Three identical connections on the round side of a vacuum chamber: one takes a pumping valve, two take bake-out lamps.

- Chamber wall: 304L, 250 mm inside and 256 mm outside radius, with a radial hole of 42.2 mm. The joint to it is made from inside the chamber.
- Outer end: KF40 to ISO 2861, 55 mm flange with a 41.2 mm recess.
- A hinged clamp grips the flange; its wing nut turns in a 24 mm circle centred on the joint and needs finger room behind.
- The lamp, 14 mm across, passes through the port.
- The valve hangs 20 N at 100 mm beyond the flange face.
- High vacuum inside, leak-tight, no trapped pockets.
- 60 a year.

The flange is fixed by ISO 2861; what is left to choose is how it joins the wall and how far it stands out. I turn flange and tube in one piece from 304L hollow bar. A separate flange would add a weld to leak-test on every port.

The tube is 42 mm outside and 38 mm inside, so it drops into the 42.2 mm hole and leaves the lamp ample room. The piece is 52 mm long. With its face 300 mm from the chamber's axis, the inner end stands just proud of the inside wall, where a clean weld can melt it down without a crevice. Outside, about 39 mm of plain tube remains behind the flange for the clamp and fingers.

The valve bends the tube with 20 N x 144 mm = 2.9 N·m; on a section modulus of 2,400 mm³ that is 1.2 MPa. The 2 mm wall is plenty.

CAD program (FreeCAD, mm):

```python
"""Side port."""

import FreeCAD as App
import Part
from FreeCAD import Vector
from math import radians, tan

KF = {16: (30, 17.2, 20, 16, 40), 40: (55, 41.2, 42, 38, 65)}
KF_RIM = 3
KF_SLOPE = tan(radians(15))
PORT_MOUTH = 248
PORT_FACE = 300


def turned(profile):
    """A profile of (diameter, z) revolved about z."""
    points = [Vector(d / 2, 0, z) for d, z in profile]
    half = Part.Face(Part.makePolygon(points + points[:1]))
    return half.revolve(Vector(0, 0, 0), Vector(0, 0, 1), 360)


def kf_stub(size, length):
    """A KF flange that looks along z, with its tube behind it, not yet bored."""
    outside, recess, tube, _, _ = KF[size]
    back = KF_RIM + (outside - tube) / 2 * KF_SLOPE
    return turned([(0, -2.5), (recess, -2.5), (recess, 0), (outside, 0), (outside, -KF_RIM), (tube, -back), (tube, -length), (0, -length)])


size = 40
length = PORT_FACE - PORT_MOUTH

port = kf_stub(size, length)
port = port.cut(Part.makeCylinder(KF[size][3] / 2, length, Vector(0, 0, -length)))

result = port
Part.show(result)
```
